- A bent sheet bracket holds the moving end of a cable chain above a carriage. It needs a stiff side at each end of its 390 mm width.
- Datum: the deck (z) and the bracket's outer lower bend (x, toward its open side).
- The bracket is 5 mm sheet. Its foot lies on the deck from x = 0 to 95. Its web leans back to x = -105 at z = 385, where a shelf runs forward to x = -30.
- The chain is 400 mm wide, and nothing should stand out beyond it.
- The chain's pins lie 45 mm above the shelf. There it pulls or pushes along x with up to 300 N as the carriage speeds up and brakes.
- The pieces are welded together and painted.
- 120 a year, two to a bracket.

Alone, the web is a 5 mm sheet bending about its thin side. With 300 N at 430 mm height it would give about 9 mm, and the chain would shake. A plate across each end puts steel on edge to that force.

The cheek is a leaning four-sided plate from deck to shelf. Its front edge joins the tips of foot and shelf, so both are held over their full depth. Its back edge stands 8 mm behind the web, which leaves a ledge for an outside fillet weld.

That makes it 103 mm wide at the deck. Two cheeks share 300 N x 430 mm = 129 N m, and each sees 7.3 MPa there.

At 5 mm thick the cheeks bring the bracket to 400 mm, the chain's own width, and match the sheet they are welded to. They are laser-cut from S235, with 3 mm corner radii. The long edges are brushed before welding, because hands go in here to reach the cables.

The part in CadQuery (millimetres):

```python
"""Bracket cheek, drawn lying flat: x is the brief's x plus 335, y is the height over the deck plus 1215, and z is the thickness."""

import cadquery as cq

BEAM_TUBE = (160, 160, 8)
BEARER_TUBE = (100, 60, 6)
BEAM_Z = 1035
BEAM_LOW, BEAM_TOP = BEAM_Z - BEAM_TUBE[1] / 2, BEAM_Z + BEAM_TUBE[1] / 2
TROUGH_Z = BEAM_LOW + BEARER_TUBE[1]
GUIDE_H = 48
SEAT_T = 20
SEAT_Z = BEAM_TOP + SEAT_T
TROUGH_T = 3
CHAIN_H = 90
CHAIN_R = 290
TRAY_T = 2
TRAY_Z = TROUGH_Z + TROUGH_T
CHAIN_Z = TRAY_Z + TRAY_T + CHAIN_H / 2
SHELF_Z = CHAIN_Z + 2 * CHAIN_R - CHAIN_H / 2
CARRIAGE_T = 35
CARRIAGE_SEAT = 3
BLOCK_TOP = SEAT_Z + GUIDE_H
CARRIAGE_LOW = BLOCK_TOP - CARRIAGE_SEAT
DECK = CARRIAGE_LOW + CARRIAGE_T
BRACKET_T = 5
BRACKET_CHEEK = [(222, SHELF_Z), (305, SHELF_Z), (430, DECK), (327, DECK)]
CORNER_R = 3

result = (
    cq.Workplane("XY")
    .polyline(BRACKET_CHEEK)
    .close()
    .extrude(BRACKET_T)
    .edges("|Z")
    .fillet(CORNER_R)
)
```
